This hollow shaft carries a cutter head out of a sealed body, sliding 150 mm and turning endlessly; in mm from its front end, a flange with a 50.1 mm socket 3 deep is welded on, 50 mm rod seals and a bronze bush work between 25 and 227, two 45 mm thrust bushes have outer faces at 371.5 and 389.5, and behind them come a 42 mm bore gear 30 wide with a 12 x 8 x 28 key, an M40x1.5 lock nut and a 32 mm air gland 10 deep. Inside run a 16 mm air tube and a 4 mm lead 11.5 mm off the axis, whose slack loops at 16.5 mm radius in the first 79 mm. It takes 70 N m, 300 N across at 153 mm ahead of its front end, a further 30 N m of bending and a 3,900 N pull, in gritty water; 20 a year.

Everything but the welded flange goes on from the rear, so the diameters step down that way: 50 mm track, 45 mm journal, 42 mm gear seat, M40 thread. I turn it from 304 hollow bar, which welds well. The track is ground and hard-chromed against grit, the chrome after welding. A short taper at its rear end leads the seal on.

The journal is 18.2 mm long, giving 0.2 mm of end play over the thrust bushes. The gear seat stops at 29.5 mm, so the nut clamps the gear and not the shoulder.

The lead needs 27 mm, hence a 28 mm bore. Its slack needs 37 mm, so the first 100 mm are opened to 42 mm. There the wall is 4 mm, and 300 N at a 253 mm lever plus the 30 N m bend it at 17 MPa. The pull gives 12 MPa at the thread's relief groove. The 5 mm keyway leaves 2 mm above the bore, the thinnest place.

The model, in FreeCAD:

```python
"""Roll shaft. Its track is ground and hard-chromed for the rod seal, which goes on over the taper at the shoulder."""

import FreeCAD as App
import Part
from FreeCAD import Vector

CARRIAGE_Y = 336
CARRIAGE_T = 16
ROLL_GEAR_W = 30
SHAFT_D, SHAFT_BORE, JOURNAL_D, GEAR_SEAT_D = 50, 28, 45, 42
THRUST_T, THRUST_RECESS = 2.5, 3
ROLL_GEAR_Y = CARRIAGE_Y + CARRIAGE_T + THRUST_T + 0.2
SHAFT_END_Y = 396
FLANGE_T = 12
SHAFT_SOCKET = 3
GLAND_SEAT_D = 32
GLAND_SEAT_L = 10
SPINDLE_Y = -188
BACK_V = 144
FLANGE_Y = SPINDLE_Y + BACK_V
SHAFT_Y = FLANGE_Y + FLANGE_T - SHAFT_SOCKET
RUN = 0.06


def turned(*corners):
    """Half the section of a round piece, from (diameter, position) corners. A third number is a chamfer."""
    points, ends = [Vector(c[0] / 2, 0, c[1]) for c in corners], []
    for k, corner in enumerate(corners):
        p = points[k]
        if len(corner) > 2:
            a = (points[k - 1] - p).normalize()
            b = (points[(k + 1) % len(points)] - p).normalize()
            ends += [p + a * corner[2], p + b * corner[2]]
        else:
            ends.append(p)
    return Part.Face(Part.makePolygon(ends + ends[:1]))


def keyway(r, z, length, width, depth):
    """A DIN 6885 keyway on the +x side of a shaft along z."""
    x, y, s = r - depth, width / 2, (length - width) / 2
    a, b = Vector(x, y, z + s), Vector(x, -y, z + s)
    c, d = Vector(x, -y, z - s), Vector(x, y, z - s)
    wire = Part.Wire([
        Part.Arc(a, Vector(x, 0, z + length / 2), b).toShape(),
        Part.LineSegment(b, c).toShape(),
        Part.Arc(c, Vector(x, 0, z - length / 2), d).toShape(),
        Part.LineSegment(d, a).toShape(),
    ])
    return Part.Face(wire).extrude(Vector(depth + 1, 0, 0))


SHAFT_L, SHAFT_SHOULDER = SHAFT_END_Y - SHAFT_Y, CARRIAGE_Y + THRUST_RECESS - THRUST_T - SHAFT_Y
SHAFT_GEAR = ROLL_GEAR_Y - SHAFT_Y
SHAFT_THREAD, SHAFT_MOUTH_D, SHAFT_MOUTH_L = SHAFT_GEAR + ROLL_GEAR_W - 0.5, 42, 100  # the mouth holds the slack of the head's lead
ROLL_KEY_Z, ROLL_KEY, ROLL_KEY_DEPTH = SHAFT_GEAR + 14.7, (28, 12, 8), 5  # DIN 6885 A: length, width, height

section = turned((SHAFT_MOUTH_D, 0, 0.4), (SHAFT_D, 0, 0.4), (SHAFT_D, SHAFT_SHOULDER - 3), (SHAFT_D - 2, SHAFT_SHOULDER), (JOURNAL_D, SHAFT_SHOULDER),
                 (JOURNAL_D, SHAFT_GEAR, 0.3), (GEAR_SEAT_D - RUN, SHAFT_GEAR), (GEAR_SEAT_D - RUN, SHAFT_THREAD, 0.3), (37.8, SHAFT_THREAD),
                 (37.8, SHAFT_THREAD + 2.5), (40, SHAFT_THREAD + 2.5), (40, SHAFT_L, 1.1), (GLAND_SEAT_D, SHAFT_L, 0.5), (GLAND_SEAT_D, SHAFT_L - GLAND_SEAT_L),
                 (SHAFT_BORE, SHAFT_L - GLAND_SEAT_L, 0.5), (SHAFT_BORE, SHAFT_MOUTH_L, 1), (SHAFT_MOUTH_D, SHAFT_MOUTH_L))
part = section.revolve(Vector(0, 0, 0), Vector(0, 0, 1), 360)
part = part.cut(keyway(GEAR_SEAT_D / 2, ROLL_KEY_Z, *ROLL_KEY[:2], ROLL_KEY_DEPTH))

result = part
Part.show(result)
```
